- Keeps a lithium pouch cell in its tray while a pet knocks the toy about; comes off for a cell change.
- The cell is 30 x 42 x 10 mm and lies flat on the tray's floor, the datum.
- A foam pad, 20 x 20 and 3 thick, sticks to the cover's underside over the cell's middle. It must stay pressed to 2 mm, and then pushes up with about 20 N, always.
- Two screw bosses stand on the cell's long centre line, 26.6 either side of the middle, tops at 12. ST2.2 screws, heads 4.2 across.
- Above the cover the room is free up to 30 over the tray's floor; a laser beam sweeps higher up.
- Indoors; 30,000 a year.

What matters here is stiffness: 20 N in the middle of a 53 mm span, all the time.

A plain ABS plate, 24 mm wide and 1.6 thick, would bow by F L³ / (48 E I) = 20 x 53.2³ / (48 x 2,300 x 8.2), or over 3 mm. The pad is squeezed by only 1 mm, so it would go slack. Two ribs, 10 mm high and 1.2 thick, run from screw to screw. They stand on top, where the pad and cell don't need the room, and 6.4 mm apart, enough for the screw heads and the driver. Their tops are 23.6 mm over the tray's floor, within the 30 that are free.

Creep sets their height. Ribs of 4 mm would raise I to 78 mm⁴ and cut the bow to 0.35 mm when new, but that is not enough. ABS creeps under a load that never lets go, and over the years acts with about half its modulus, so a steady 20 N would bow such a cover by 0.7 mm. The pad eases as the cover gives: it would settle near 2.4 mm and push with only about 12 N. With ribs of 10 mm, I is about 630 mm⁴, and the bow stays under 0.1 mm, creep included.

The plate is 24 x 32 mm over the cell, enough to back the whole pad, and narrows to 10 mm at the screws. Holes of 2.6 mm clear the threads.

The underside is flat, so the mould parts there and everything else draws straight out.

The model, in CadQuery:

```python
"""Cell cover. Its flat underside is z = 0, 12 mm above the tray's floor; the origin is over the cell's middle, and the cell's length runs along y."""

import cadquery as cq

THIN_WALL = 1.6
RIB = 1.1
RIB_DRAFT = 0.6
BOSS_D = 4.8
CLEAR_D = 2.6
CELL_L = 42
COVER_SCREW_Y = 26.6
COVER_W = 24
COVER_RIB_H = 10


def rib(length, thick, root, tip, x, draft=RIB_DRAFT):
    """A drafted rib, centred on x: length along x and thick along y, both at the root."""
    return (
        cq.Workplane("XY", origin=(x, 0, root))
        .rect(length, thick)
        .extrude(tip - root, taper=draft)
    )


screw_strip = (
    cq.Workplane("XY")
    .slot2D(2 * COVER_SCREW_Y + 2 * BOSS_D + 0.4, 2 * BOSS_D + 0.4, 90)
    .extrude(THIN_WALL)
)

cover = (
    cq.Workplane("XY")
    .box(COVER_W, CELL_L - 10, THIN_WALL, centered=(True, True, False))
    .edges("|Z")
    .fillet(4)
    .union(screw_strip)
    .faces(">Z")
    .workplane(origin=(0, 0, 0))
    .pushPoints([(0, COVER_SCREW_Y), (0, -COVER_SCREW_Y)])
    .hole(CLEAR_D)
)

for side in (-1, 1):
    cover = cover.union(
        rib(RIB + 0.1, 2 * COVER_SCREW_Y, THIN_WALL, THIN_WALL + COVER_RIB_H, side * (BOSS_D - 1))
    )

result = cover
```
